Two cable chains meet on a moving carriage: one goes on to the arm above, the other down to the cabinet. One part must carry both ends.

Datum: the carriage's centre, x right, y rearward, z from the top of a ledge on its right side. The ledge spans x 85 to 101 and y ±100, with M5 threads at x 94, y ±30 and ±85.

The arm's chain is 50 mm wide, centred on x 126. Its fixed foot stands at z +3, with M4 screws at x 114 and 138, y 161. From there its lower run lies forward to y −96. The cabinet's chain leaves to the right; its foot stands at z −25.5, with M4 screws at x 162.5, y 243 and 307.

At full travel a column stands at x 177, for y between −125 and 125. Allow 20 N at the second foot. 150 a year.

Both feet and the long lower run can share one strip of sheet. I use 3 mm S355, laser-cut, bent twice and powder coated. The thickness also puts the arm chain's foot at its height of 3 mm above the ledge.

The strip is 66 mm wide, from x 86 to 152. It supports the chain's full width and still passes the column with 25 mm to spare. It starts at y −100, just beyond the end of the lower run.

Behind the first foot it slopes down 28.5 mm to the level of the second. Only there, behind the column, does a tongue widen it to x 178 for the cabinet chain's foot.

The rear part is a cantilever from the ledge's end: 20 N × 175 mm = 3,500 N mm on 66 × 3² / 6 = 99 mm³, or 35 MPa on average. Only 15 mm of that width lies on the ledge, so the stress gathers at the ledge's corner. If those 15 mm took all the bending, it would be 3,500 / 22.5 = 156 MPa, still under half of the steel's 355. The foot also pulls over 40 mm to the right of the strip's middle and twists it, so I expect 1 to 2 mm of sag. Four 5.5 mm holes fix it to the ledge. Pressed-in M4 nuts hold the chains.

The model, in CadQuery:

```python
"""Chain tray. The Y chain lies on it; a tongue at its rear draws the X chain."""

import math
import cadquery as cq

CLEARANCE = {3: 3.4, 4: 4.5, 5: 5.5, 6: 6.6, 8: 9}
CLINCH_NUT = {3: (4.2, 6.3, 1.5), 4: (5.4, 7.9, 2), 5: (6.4, 8.7, 2)}
BRACKET = 3
TABLE_Z = 870
COLUMN_Y = (600, 850)
AXIS_Y = sum(COLUMN_Y) / 2

GUIDE_HEIGHT = 30
HEAD_X = -195
BED_T = 13
BED_SHIM = (30, 35, 2)
BED_TOP = TABLE_Z + BED_SHIM[2] + BED_T
SADDLE = (170, 200, 50)
SADDLE_Z = BED_TOP + GUIDE_HEIGHT
Y_BASE_H = 43
LEDGE_W, LEDGE_Z = 16, -23  # the step on the Y base that carries the chain tray
CARRIAGE_Z = SADDLE_Z + SADDLE[2] + Y_BASE_H
X_CHAIN_PITCH, X_CHAIN_HIGH = 42, 36
X_CHAIN_FOOT = (78, 64)  # of an end link: width, pitch of its screws
Y_CHAIN_PITCH, Y_CHAIN_REACH = 32, 100
Y_CHAIN_FOOT = (50, 24)
CHAIN_FOOT = 2.5
X_CHAIN_START = (HEAD_X + 152, 1000, 980)
Y_CHAIN_X, Y_CHAIN_Y = HEAD_X + 126, 994
X_CHAIN_SEAT = X_CHAIN_START[2] - X_CHAIN_HIGH / 2 - CHAIN_FOOT


def span(width, middle=0):
    return middle - width / 2, middle + width / 2


def grid(xs, ys):
    return [(x, y) for x in xs for y in ys]


drop, end = X_CHAIN_SEAT - BRACKET - (CARRIAGE_Z + LEDGE_Z), Y_CHAIN_Y - Y_CHAIN_REACH - AXIS_Y
edge, tongue = X_CHAIN_START[0] - HEAD_X, span(X_CHAIN_FOOT[0] + 6, X_CHAIN_START[1] - AXIS_Y)
side = SADDLE[0] / 2 + 1

# Bent sheet: the upper face's corners are shifted along y by the mitre of the bends
bend_1, bend_2 = end + 22, end + 52
mitre = BRACKET * math.tan(math.atan2(-drop, bend_2 - bend_1) / 2)
tray = (
    cq.Workplane("YZ", origin=(side, 0, 0))
    .polyline([
        (-SADDLE[1] / 2, 0),
        (bend_1, 0),
        (bend_2, drop),
        (tongue[1], drop),
        (tongue[1], drop + BRACKET),
        (bend_2 + mitre, drop + BRACKET),
        (bend_1 + mitre, BRACKET),
        (-SADDLE[1] / 2, BRACKET),
    ])
    .close()
    .extrude(edge - side)
)
for y, z, radius in [
    (bend_1, 0, BRACKET),
    (bend_1 + mitre, BRACKET, 2 * BRACKET),
    (bend_2, drop, 2 * BRACKET),
    (bend_2 + mitre, drop + BRACKET, BRACKET),
]:
    corner = cq.selectors.NearestToPointSelector(((side + edge) / 2, y, z))
    tray = tray.edges("|X").edges(corner).fillet(radius)

# The tongue
tray = tray.union(
    cq.Workplane("XY", origin=(edge, tongue[0], drop))
    .box(26, tongue[1] - tongue[0], BRACKET, centered=False)
)

# Clearance holes for the tray's screws, then clinch nut holes for the Y and X chains
top = cq.Workplane("XY", origin=(0, 0, BRACKET))
tray = (
    tray.copyWorkplane(top)
    .pushPoints(grid([(SADDLE[0] + LEDGE_W) / 2 + 1], (*span(60), *span(170))))
    .hole(CLEARANCE[5])
    .copyWorkplane(top)
    .pushPoints(
        grid(span(Y_CHAIN_FOOT[1], Y_CHAIN_X - HEAD_X), [end - Y_CHAIN_PITCH / 4])
        + grid([edge + X_CHAIN_PITCH / 4], span(X_CHAIN_FOOT[1], X_CHAIN_START[1] - AXIS_Y))
    )
    .hole(CLINCH_NUT[4][0])
)

result = tray
```
